This trim closes one upper corner of a pool robot's body and carries the edge of the filter lid. Two of this hand per robot, 10,000 a year. Sun, chlorine, knocks against pool walls.

Datum: robot's centre, x sideways, y lengthwise, z from the footprint.
- Below: side cover, top edge through (y, z) = (173, 158), (152, 158), (106, 175), (59, 193) at x 213. The bend at (152, 158) has a radius of 90 mm, and the edge drops by 0.7° toward the middle.
- Above: the lid's rim, in a plane at z 187 for y 167 that rises 21° toward the middle.
- Inward: the lid's tab, edge at x 118 up to z 180, then sloping to x 142 at z 206.
- Centre bridge: edge at y 59.
- Wall round the filters: outer faces at x 160 and y 112, reaching up to the lid. Below z 189 its long side steps out, from y 112 at x 138 to y 122 at x 118.
- Body surface: half width 203 and half length 173 at z 164; 201 and 162 at z 200; 194 and 128 at z 234.
- Seats for 4.2 mm screws at (132, 139) and (174, 86), both at z 154. The second is a 2 mm tab of the side cover on its boss, which the same screw holds. No screw may show with the lid shut.

The lid hides whatever lies under its rim, so that is where the screws go. Along the rim's plane the trim has a shelf, 2.3 mm thick, on which the lid lies. Two wells run down from that shelf to the seats at z 154. The one at (174, 86) opens within it; the one at (132, 139) stands at its inner edge and is joined to it round little more than a third of its rim. Each has a 10 mm bore, a 2.5 mm floor and a 4.6 mm hole, so a screwdriver reaches both screws as soon as the lid is up.

The outer wall is 3 mm thick and follows the body's surface, but stands 1.5 mm proud of it. A knock at the corner then meets the trim before the lid's edge, and small steps at the seams don't show. Toward the side cover I leave 0.4 mm. As the cover's edge drops toward the middle, the seam comes to 0.5 mm on the flank and opens to 1.6 mm beside the lid's tab.

I mould it in ASA, which keeps its colour in sunlight. The wells widen upward by 0.6° a side, so they leave the mould along z.

CAD program (build123d, mm):

```python
"""Corner trim."""

import functools
import math
from bisect import bisect
from itertools import accumulate
from build123d import *

WALL = 3
THIN = 2.5
SEAM = 0.4  # gap between covers
CLEAR = 4.6
SKIN = [(0, 219, 221, 14, 14), (40, 219, 221, 14, 14), (70, 219, 221, 14, 14), (90, 219, 218, 13, 12), (99, 218, 212, 12, 10),
        (107, 217, 201, 10.5, 8), (118, 215, 190, 8.5, 6), (132, 211, 181, 6.8, 4.4), (148, 205, 175, 5.7, 3.5), (164, 203, 173, 5.2, 3.1),
        (182, 202, 170, 4.7, 2.9), (200, 201, 162, 4.1, 2.8), (218, 199, 147, 3.6, 2.7), (234, 194, 128, 3.2, 2.6), (247, 183, 107, 2.9, 2.5),
        (257, 155, 85, 2.6, 2.4), (265, 112, 61, 2.3, 2.3), (270, 68, 37, 2.1, 2.1), (272, 36, 20, 2, 2)]
HOOD_CROWN = 0.022
NOSE_Y = 223
BELT_Z, WAIST_Y, WAIST_Z = 158, 59, 193
BELT = [(NOSE_Y, BELT_Z), (152, BELT_Z, 90), (106, 175, 200), (WAIST_Y, WAIST_Z)]  # seam under the corner trims
BROW_Y, BROW_Z, BROW_SLOPE = 167, 187, 21  # the plane in which the lids meet the trims
TAB_X = 118
TRIM_PROUD = 1.5
SHELF = [(TAB_X, 124), (150, 124, 8), (160, 110, 8), (160, WAIST_Y)]  # inner edge of a trim's shelf
TRIM_WELLS = [(132, 139), (174, 86)]
WELL = 10  # bore of a screw well
DECK_Z = 138
DECK_TOP = DECK_Z + WALL
SEAT_Z = DECK_TOP + 13  # top of the bosses that carry bridge and trims
SPACE = {"x": lambda u, v, w: Vector(w, u, v), "y": lambda u, v, w: Vector(u, w, v), "z": lambda u, v, w: Vector(u, v, w)}


def tan(degrees):
    return math.tan(math.radians(degrees))


def outline(corners, axis, level, inset=0.0):
    """A closed wire through corners (u, v, radius) across an axis, drawn in by inset."""
    flat = [Vector(*c[:2]) for c in corners]
    hand = math.copysign(1, sum(a.cross(b).Z for a, b in zip(flat, flat[1:] + flat[:1])))
    turns = []
    for k, (corner, p) in enumerate(zip(corners, flat)):
        a, b = (p - flat[k - 1]).normalized(), (flat[(k + 1) % len(flat)] - p).normalized()
        p += Vector(-a.Y - b.Y, a.X + b.X) * (hand * inset / (1 + a.dot(b)))
        if len(corner) > 2 and corner[2]:
            r, half = max(corner[2] - inset * math.copysign(1, hand * a.cross(b).Z), 0.3), math.acos(a.dot(b)) / 2
            turns.append([p - a * r * math.tan(half), p + (b - a).normalized() * r * (1 / math.cos(half) - 1), p + b * r * math.tan(half)])
        else:
            turns.append([p])
    turns = [[SPACE[axis](p.X, p.Y, level) for p in turn] for turn in turns]
    edges = []
    for turn, after in zip(turns, turns[1:] + turns[:1]):
        edges += [Edge.make_three_point_arc(*turn)] if len(turn) > 1 else []
        edges += [Edge.make_line(turn[-1], after[0])] if (after[0] - turn[-1]).length > 1e-5 else []
    return Wire(edges)


def prism(corners, axis, a, b, draft=0.0, inset=0.0):
    """An outline extruded along an axis from a to b; it narrows toward b by the draft."""
    if not draft:
        return Solid.extrude(Face(outline(corners, axis, a, inset)), SPACE[axis](0, 0, b - a))
    return stack(corners, axis, [(a, inset), (b, inset + abs(b - a) * tan(draft))])


def stack(corners, axis, levels):
    """An outline carried through levels (place on the axis, inset)."""
    return Solid.make_loft([outline(corners, axis, *level) for level in levels], ruled=True)


def peg(axis, at, a, b, d, draft=0.0):
    """A round pin along an axis, d across at a; it narrows toward b by the draft."""
    foot = Plane(SPACE[axis](*at, a), z_dir=SPACE[axis](0, 0, b - a))
    return Solid.make_cone(d / 2, d / 2 - abs(b - a) * tan(draft), abs(b - a), foot) if draft else Solid.make_cylinder(d / 2, abs(b - a), foot)


def lofted(net, depth, taper=0.0):
    """A smooth solid through closed rows of points, or what lies a depth under it. Two rows give a ruled one in strips, smaller by taper at the first."""
    middle, wires = net[len(net) // 2], []
    run = [0, *accumulate((b - a).length ** 0.5 for a, b in zip(middle, middle[1:] + middle[:1]))]
    for i, row in enumerate(net):
        below, above = net[max(i - 1, 0)], net[min(i + 1, len(net) - 1)]
        axis = sum((a.cross(b) for a, b in zip(row, row[1:] + row[:1])), Vector()).normalized()
        ways = [(row[(j + 1) % len(row)] - row[j - 1]).cross(above[j] - below[j]).normalized() for j in range(len(row))]
        if row is below or row is above:  # the end rows stay flat
            ways = [(axis * v.dot(axis) if abs(ways[0].dot(axis)) > 0.95 else v - axis * v.dot(axis)).normalized() for v in ways]
        inward = -math.copysign(1, axis.dot(above[0] - below[0])) * (depth + taper * (i == 0))
        points = [p + v * inward for p, v in zip(row, ways)]
        curve = Edge.make_spline(points, periodic=True, parameters=run)
        stops = [0.0, *points[3:-1:4], 1.0]
        wires.append(Wire([curve] if len(net) > 2 else [curve.trim(a, b) for a, b in zip(stops, stops[1:])]))
    if len(net) > 2:
        return Solid.make_loft(wires)
    return Solid(Shell([*map(Face.make_surface_from_curves, *(w.edges() for w in wires)), *map(Face, wires)]))


def evened(rows, count):
    """Rows at even steps on a curve through the given ones."""
    steps = [math.dist(a[:3], b[:3]) for a, b in zip(rows, rows[1:])]
    rates = [[(v - u) / h for u, v in zip(a, b)] for a, b, h in zip(rows, rows[1:], steps)]
    slopes = [rates[0], *([2 * p * q / (p + q) if p * q > 0 else 0 for p, q in zip(a, b)] for a, b in zip(rates, rates[1:])), rates[-1]]
    run, out = [0, *accumulate(steps)], []
    for i in range(count):
        s = run[-1] * i / (count - 1)
        k = min(bisect(run, s), len(steps)) - 1
        t, h = (s - run[k]) / steps[k], steps[k]
        out.append([(1 + 2 * t) * (1 - t) ** 2 * a + t * (1 - t) ** 2 * h * p + t * t * (3 - 2 * t) * b + t * t * (t - 1) * h * q
                    for a, b, p, q in zip(rows[k], rows[k + 1], slopes[k], slopes[k + 1])])
    return out


def waterline(z, a, b, ends, sides, count=48):
    points, crown = [], HOOD_CROWN * min(max(ends - 6, 0) / 4, 1)
    for k in range(count):
        t = 2 * math.pi * k / count
        t += 0.11 * math.sin(4 * t)
        s, c, r = abs(math.sin(t)), abs(math.cos(t)), 1.0
        for _ in range(25):
            r /= ((r * s) ** ends + (r * c) ** sides) ** (1 / ends)
        points.append(Vector(a * r * math.sin(t), b * r * math.cos(t) * (1 + crown * (0.5 - (r * s) ** 2)), z))
    return points


@functools.cache
def skin(depth=0.0):
    """The body's outer surface as a solid, or what lies a depth under it."""
    return lofted([waterline(*row) for row in evened(SKIN, 30)], depth)


def brow_z(y):
    return BROW_Z + (BROW_Y - abs(y)) * tan(BROW_SLOPE)


def over_brow(rise=0.0):
    """All that lies over the plane of the rear lid's rim."""
    return prism([(0, brow_z(0) + rise), (260, brow_z(260) + rise), (260, 320), (0, 320)], "x", -260, 260)


def well(at, top, inside=False):
    """A sunk screw boss that stands on its seat, 13 above the deck; with inside, the bore and screw hole to cut from it."""
    if inside:
        return [peg("z", at, SEAT_Z + THIN, top, WELL, -0.6), peg("z", at, SEAT_Z - 1, SEAT_Z + THIN + 1, CLEAR)]
    return peg("z", at, SEAT_Z, top, WELL + 4, -0.6)


@functools.cache
def make_corner_trim():
    side_view = [(y, z + SEAM, *r) for y, z, *r in BELT[:-1]] + [(WAIST_Y + SEAM, WAIST_Z + SEAM), (WAIST_Y + 1.2, brow_z(WAIST_Y + 1.2)), (NOSE_Y, brow_z(NOSE_Y) + 0.01)]
    front_view = [(TAB_X + 0.2, 150), (TAB_X + 0.9, 180, 16), (TAB_X + 24.5, 206), (TAB_X + 25.5, 240), (230, 240), (230, 150)]
    with BuildPart() as trim:
        add(skin(-TRIM_PROUD))
        add(prism(side_view, "x", 100, 230) & prism(front_view, "y", 40, 230), mode=Mode.INTERSECT)
        add(skin(WALL / 2) - over_brow(-THIN), mode=Mode.SUBTRACT)
        add(prism([*SHELF[:-1], (SHELF[-1][0], 40), (90, 40), (90, SHELF[0][1])], "z", 140, 260, -0.6), mode=Mode.SUBTRACT)
        add([well(at, 240) - over_brow(-1) for at in TRIM_WELLS])
        add([cut for at in TRIM_WELLS for cut in well(at, 240, inside=True)], mode=Mode.SUBTRACT)
    return trim.part


result = make_corner_trim()
```
